- In an electric actuator a ball screw reaches up inside a hollow stainless rod. This ring steadies the screw's free tip in the rod.
- It sits on a 6 mm stainless pin on the tip, between a flange 9.6 mm across (z 0) and the screw's 8 mm shoulder (z 4.8). The flange is put on after it.
- The rod's bore is 13 mm, as drawn.
- The screw turns at up to 3,000 rpm while the rod slides 200 mm over the ring at up to 500 mm/s. The ring may turn with the screw or stand still.
- Load: under 1 N, from the screw's own weight.
- Lithium grease, dry air, no upkeep.
- Needed: 3,000 a year.

Sliding on steel with little grease and almost no load suits acetal, and a plain ring of this size is quick to mould.

It is 12.6 mm across, 0.4 mm under the rod's bore, so it never binds in a drawn tube but keeps the tip within 0.3 mm or so of centre. The 6.2 mm bore runs free on the pin. The ring can thus stop turning and let the pin spin inside it, which spares the outer face. At 4.6 mm long it floats 0.2 mm between flange and shoulder, and both are wider than its bore, so it needs no fastening.

A moulded ring has a gate mark somewhere, and on the round it would scrape the rod. I cut one side back by a flat 0.7 mm deep and gate there. Draft of 0.6 degrees lets the whole ring lie in one mould half, with no parting line across the sliding face.

The part in FreeCAD (millimetres):

```python
"""Wear ring."""

import math

import FreeCAD as App
import Part
from FreeCAD import Vector

ROD_BORE = 13
ACETAL_DRAFT = 0.6
GATE_FLAT = 0.7  # a flat on each acetal ring sinks the gate's vestige below the sliding face
HOLDER_D = 6
WEAR_RING_D, WEAR_RING_BORE, WEAR_RING_L = ROD_BORE - 0.4, HOLDER_D + 0.2, 4.6


def gated_round(d, z):
    """The outline of a moulded ring, with the flat for its gate toward +X."""
    r = d / 2
    x = r - GATE_FLAT
    y = math.sqrt(r**2 - x**2)
    arc = Part.Arc(Vector(x, y, z), Vector(-r, 0, z), Vector(x, -y, z))
    flat = Part.LineSegment(Vector(x, -y, z), Vector(x, y, z))
    return Part.Wire([arc.toShape(), flat.toShape()])


# The draft thins the wall toward the top, from the outside and from the bore
draft = WEAR_RING_L * math.tan(math.radians(ACETAL_DRAFT))

ring = Part.makeLoft(
    [gated_round(WEAR_RING_D, 0), gated_round(WEAR_RING_D - 2 * draft, WEAR_RING_L)],
    True,
    True,
)
bore = Part.makeCone(WEAR_RING_BORE / 2, WEAR_RING_BORE / 2 + draft, WEAR_RING_L)

result = ring.cut(bore)
Part.show(result)
```
